This jaw grips warm plastic sprues, 3 to 9 mm thick, against a sensing jaw. Positions are from its pivot, a 3 mm hardened dowel. It swings 15° in a 7.15 mm slot and, when shut, its face meets the partner 8 mm inward. Open, a piston's 5.5 mm nose, centred 13.5 mm behind the pivot and with its end level with it, pushes its tail outward 15 mm behind the pivot, with up to 79 N. The housing's core stands 1 mm outboard of the pivot, where the tail rests, and its top, 5.7 mm behind the pivot, must stop the swing. An opening spring, 6.8 mm outside and 5 mm inside, pushes with up to 20 N at 7 mm ahead, seated 2.5 mm outboard. The grip is 38 N at 25 mm, and the finger must reach 39 mm. A 3 mm thick sensing insert stands 2 mm proud of the partner's tip and must not be pressed when the jaws shut empty. Yearly number: 1,500.

Teeth, toe and spring peg would take long to mill from solid, so the jaw is investment cast in 42CrMo4. The pivot and groove are then machined, the teeth hardened, both sides ground and the whole nickel plated. It is 7 mm thick; casting alone would not hold that closely enough for the 7.15 mm slot.

Sixteen teeth, 1.8 mm in pitch and 0.5 mm deep, run out to 42.7 mm. A groove 4.2 mm wide and 2.8 mm deep splits them, so the partner's insert enters untouched when there is no sprue.

The tail carries a rounded pad of 3.2 mm radius, which rolls and slides on the piston as the jaw turns. A toe lands flat on the core after 15°. The spring sits on a tapered peg in a notch that widens toward its mouth, giving the spring room to bend. Behind that notch the jaw is at its weakest, 4.2 mm deep: 900 / 21 = 43 MPa at full grip.

CAD program (CadQuery, mm):

```python
"""Plain jaw."""

from math import cos, radians, sin, sqrt, tan
import cadquery as cq

EDGE = 0.3
CORE_W, CORE_TOP = 18, 22.3  # what the jaw slot leaves round the bore
PIVOT_X = 8
PIVOT_Z = 28
PISTON_L = 7.9
PISTON_X = 0.1
JAW_T = 7
JAW_SWING = 15
PLAIN_LEAN = 15
JAW_FACE, JAW_TIP = 7.9, 42.7  # from the pivot to the teeth's tips, and to the jaw's end
TOOTH_PITCH, TOOTH_DEPTH, TEETH = 1.8, 0.5, 16
JAW_HOLE = 3.05  # honed and greased
TAIL_END, TAIL_OUT = 17.5, 4.2  # open
PAD_R, PAD_ARM = 3.2, 15  # open; the piston pushes here, on grease
LAND, LAND_TOP = 4.6, 11.8  # open; the inner edge between the cheeks
TOE, TOE_H, TOE_LAND = 7, 1, 0.8  # open; it lands on the body at full swing, before the seal can leave the bore
KNEE_OUT, KNEE_AT, KNEE_R, TIP_R = 8.8, 20, 60, 2.5  # open
SPRING_AT, SPRING_SEAT, SPRING_NOTCH_W = 7, 2.5, 7.4  # open; the notch widens toward its mouth, so that the spring bends clear of it
SPRING_PEG_D, SPRING_PEG_TIP, SPRING_PEG_L = 4.8, 3.6, 2.5  # centres the spring's end
GROOVE_FOR_INSERT_W, GROOVE_FOR_INSERT_DEPTH = 4.2, 2.8
INSERT_SLOT_FROM = 13.6
TAIL_IN = CORE_W / 2 - PIVOT_X
PAD_OUT = PISTON_X + PISTON_L + PAD_R - PIVOT_X
TOE_DROP = (PIVOT_Z - CORE_TOP - TOE * sin(radians(JAW_SWING))) / cos(radians(JAW_SWING))
SOLE_DROP = TOE_DROP + TOE_LAND * tan(radians(JAW_SWING))


def turned(x, y, angle):
    """A point turned about the origin; it takes a jaw's open sizes to its shut ones."""
    a = radians(angle)
    return x * cos(a) - y * sin(a), x * sin(a) + y * cos(a)


def round_corners(body, radius, *points):
    """Fillets the upright edges that lie nearest to these points."""
    uprights = body.edges("|Z")
    edges = [uprights.edges(cq.selectors.NearestToPointSelector((*p, 0))).val() for p in points]
    return body.newObject(edges).fillet(radius)


def teeth(count):
    """A row of teeth up to the jaw's end."""
    return [(TOOTH_DEPTH * (k % 2) - JAW_FACE, JAW_TIP - (count - k / 2) * TOOTH_PITCH) for k in range(2 * count + 1)]


def jaw_blank(lean, finger, rounds):
    """The jaw as it is cast, with the peg for the opening spring; finger runs from the toothed face round to the back."""
    toe = [(TOE_LAND - TOE, -SOLE_DROP), (-TOE, -TOE_DROP), (-TOE, TOE_H - TOE_DROP), (-LAND, TOE_H - TOE_DROP + TOE - LAND)]
    low, high = SPRING_AT - SPRING_NOTCH_W / 2, SPRING_AT + SPRING_NOTCH_W / 2
    notch = [(-LAND, low - EDGE), (SPRING_SEAT, low), (SPRING_SEAT, high), (-LAND, LAND_TOP)]
    root = [(TAIL_OUT, -TAIL_END), (TAIL_IN, -TAIL_END), (TAIL_IN, -SOLE_DROP), *toe, *notch]
    root = [turned(x, y, lean) for x, y in root]
    pad_half = sqrt(PAD_R**2 - (PAD_OUT - TAIL_IN) ** 2)
    pad = [(TAIL_IN, -PAD_ARM - pad_half), (PAD_OUT - PAD_R, -PAD_ARM), (TAIL_IN, -PAD_ARM + pad_half)]
    pad = [turned(x, y, lean) for x, y in pad]

    blank = (
        cq.Workplane("XY")
        .moveTo(*root[0])
        .lineTo(*root[1])
        .lineTo(*pad[0])
        .threePointArc(pad[1], pad[2])
        .polyline(root[2:] + finger, includeCurrent=True)
        .close()
        .extrude(JAW_T / 2, both=True)
    )
    blank = round_corners(blank, 0.8, root[0], root[2])
    blank = round_corners(blank, 0.5, *root[-len(notch):])
    for point, radius in rounds:
        blank = round_corners(blank, radius, point)

    peg = cq.Solid.makeCone(
        SPRING_PEG_D / 2,
        SPRING_PEG_TIP / 2,
        SPRING_PEG_L,
        cq.Vector(*turned(SPRING_SEAT, SPRING_AT, lean), 0),
        cq.Vector(*turned(-1, 0, lean), 0),
    )
    return blank.union(cq.Workplane(obj=peg))


knee = turned(KNEE_OUT, KNEE_AT, PLAIN_LEAN)
tip = (knee[0] - (JAW_TIP - knee[1]) * tan(radians(PLAIN_LEAN)), JAW_TIP)
jaw = jaw_blank(PLAIN_LEAN, [*teeth(TEETH), tip, knee], [(knee, KNEE_R), (tip, TIP_R)])

for side in (">Z", "<Z"):
    jaw = jaw.faces(side).workplane(origin=(0, 0, 0)).cskHole(JAW_HOLE, JAW_HOLE + 2 * EDGE, 90)

# the sensing insert enters this groove when the jaws shut empty, and gives no signal
groove = (
    cq.Workplane("YZ", origin=(-JAW_FACE, JAW_TIP, 0))
    .slot2D(2 * (JAW_TIP - INSERT_SLOT_FROM) + GROOVE_FOR_INSERT_W, GROOVE_FOR_INSERT_W)
    .extrude(GROOVE_FOR_INSERT_DEPTH)
)

result = jaw.cut(groove)
```
